- Function: a pawl that holds a breaker closed pushes on this roller, which lets the latch behind it swing away with little friction.
- It turns on a hardened 8 mm pin in a cast slot 13 mm wide. The slot's floor lies 11.5 mm from the pin's axis.
- The pawl is 10 mm wide, hardened, with a convex face of 57 mm radius.
- Steady load 3.2 kN for months. When the breaker closes, the pawl lands with an estimated 10 to 17 kN.
- 10,000 operations, greased, -25 to +40 °C.
- 1,500 a year.

Contact pressure decides the material. On a 14 mm roller the steady 3.2 kN gives about 1,360 MPa over the pawl's 10 mm width. A 17 kN landing raises that to some 3,200 MPa, which calls for through-hardened bearing steel, and even this must be proved by test. So the roller is 100Cr6, turned, hardened and ground.

The 14 mm diameter leaves a wall of 3 mm round the pin and 4.5 mm to the slot's floor. The bore is 8.04 mm, a running fit. Over a length of 12 mm the pin sees 3,200 / (8 × 12) = 33 MPa at rest.

That length leaves 0.5 mm each side in the slot, enough for as-cast walls, and still covers the pawl's whole width. Chamfers of 0.3 mm keep the hard edges from chipping.

CAD program (CadQuery, mm):

```python
"""Trip roller."""

import cadquery as cq


def width(span):
    return span[1] - span[0]


RUN = 0.04  # added to the pin's diameter for the bore
FORK_PLAY = 0.5  # each side of a roller, between cast cheeks
EDGE = 0.3  # chamfer at the bore's mouths and the outer rims
ROLLER_PIN = 8
TRIP_FORK = (3.5, 16.5)
TRIP_ROLLER_D = 14

inside = ROLLER_PIN + RUN
outside = TRIP_ROLLER_D
length = width(TRIP_FORK) - 2 * FORK_PLAY

result = (
    cq.Workplane("YZ")
    .circle(outside / 2)
    .circle(inside / 2)
    .extrude(length)
    .faces("<X or >X")
    .edges()
    .chamfer(EDGE)
)
```
